Three identical restrictors meter the control oil of a hydraulic relief valve. Two stand in series in the feed, the third damps the main stage.

- Each screws into an M5 hole, threaded 8.8 mm deep, that continues as a 4.2 mm oil way.
- Two are reached down a 9 mm bore, up to 35 mm from the outside. The third stands inside a spring of 8.9 mm inner diameter.
- Flow: 0.4 to 0.7 L/min of mineral oil at 2 bar difference.
- A sudden venting can put 315 bar across one of them, pushing it out of its thread.
- Oil is filtered to ISO 4406 20/18/15. They must come out for cleaning.
- 9,000 a year.

Flow sets the hole. A 0.9 mm bore has 0.64 mm², and at 2 bar it passes 0.7 x 0.64 mm² x 21.4 m/s, or 0.57 L/min. Only about 1.3 mm of the length is that narrow. A 2 mm drilling from the threaded end opens the rest, so the fine drill has a short way to go.

The 7 mm head passes down the 9 mm bore and fits inside the 8.9 mm spring, so one design serves all three places. A slot 1.2 mm wide takes a long screwdriver.

If 315 bar acts under the whole head, the push is 38.5 mm² x 31.5 MPa = 1.2 kN. The weakest section is the thread relief, 3.8 mm outside and 2 mm inside: 8.2 mm² at 148 MPa. Drawn C360 brass bears that and turns quickly from bar.

The model, in build123d:

```python
"""Orifice."""

from math import radians, tan
from build123d import *

DRILL_POINT = 140
PITCH = {3: 0.5, 4: 0.7, 5: 0.8, 8: 1.25}
JET_D = 5
JET_L = 7.5
JET_HEAD_D = 7
JET_HEAD_H = 3
JET_BORE = 0.9
JET_WAY = 2
JET_LAND = 1.5
SLOT_W, SLOT_DEPTH = 1.2, 1.5


def thread_end(d, pitch, shoulder, tip):
    """Outline of a threaded stub: relief at the shoulder, chamfer at the tip."""
    root = d / 2 - 0.75 * pitch
    return [(root, shoulder), (root, shoulder + 2 * pitch), (d / 2, shoulder + 2 * pitch), (d / 2, tip - 0.75 * pitch), (root, tip)]


def steps(z, *rows):
    """Outline of stepped cylinders from z, a row (diameter, up to) each."""
    return [point for (d, end), start in zip(rows, [z, *(row[1] for row in rows)]) for point in ((d / 2, start), (d / 2, end))]


JET_OUT = [*steps(-JET_HEAD_H, (JET_HEAD_D, 0)), *thread_end(JET_D, PITCH[JET_D], 0, JET_L)]


def rounded(corners, plane=Plane.XY):
    """A face through corners (u, v) or (u, v, radius)."""
    with BuildSketch(plane) as sketch:
        Polygon(*[corner[:2] for corner in corners], align=None)
        for u, v, *radius in corners:
            if radius:
                fillet(sketch.vertices().sort_by_distance((u, v, 0))[0], *radius)
    return sketch.sketch


def turned(outside, inside=None):
    """The half section between two outlines."""
    return rounded([*outside, *(inside or [(0, outside[0][1]), (0, outside[-1][1])])[::-1]], Plane.XZ)


def drill(d, depth):
    """Cuts a hole that ends in the drill's point at the current locations."""
    point = d / 2 / tan(radians(DRILL_POINT / 2))
    add(Solid.revolve(rounded([(0, 0), (d / 2, 0), (d / 2, -depth), (0, -depth - point)], Plane.XZ).face(), 360, Axis.Z), mode=Mode.SUBTRACT)


def driver_slot(z):
    with Locations((0, 0, z)):
        Box(20, SLOT_W, 2 * SLOT_DEPTH, mode=Mode.SUBTRACT)


with BuildPart() as jet:
    revolve(turned(JET_OUT))
    Hole(JET_BORE / 2)
    with Locations((0, 0, JET_L)):
        drill(JET_WAY, JET_L + JET_HEAD_H - SLOT_DEPTH - JET_LAND)
    driver_slot(-JET_HEAD_H)

result = jet.part
```
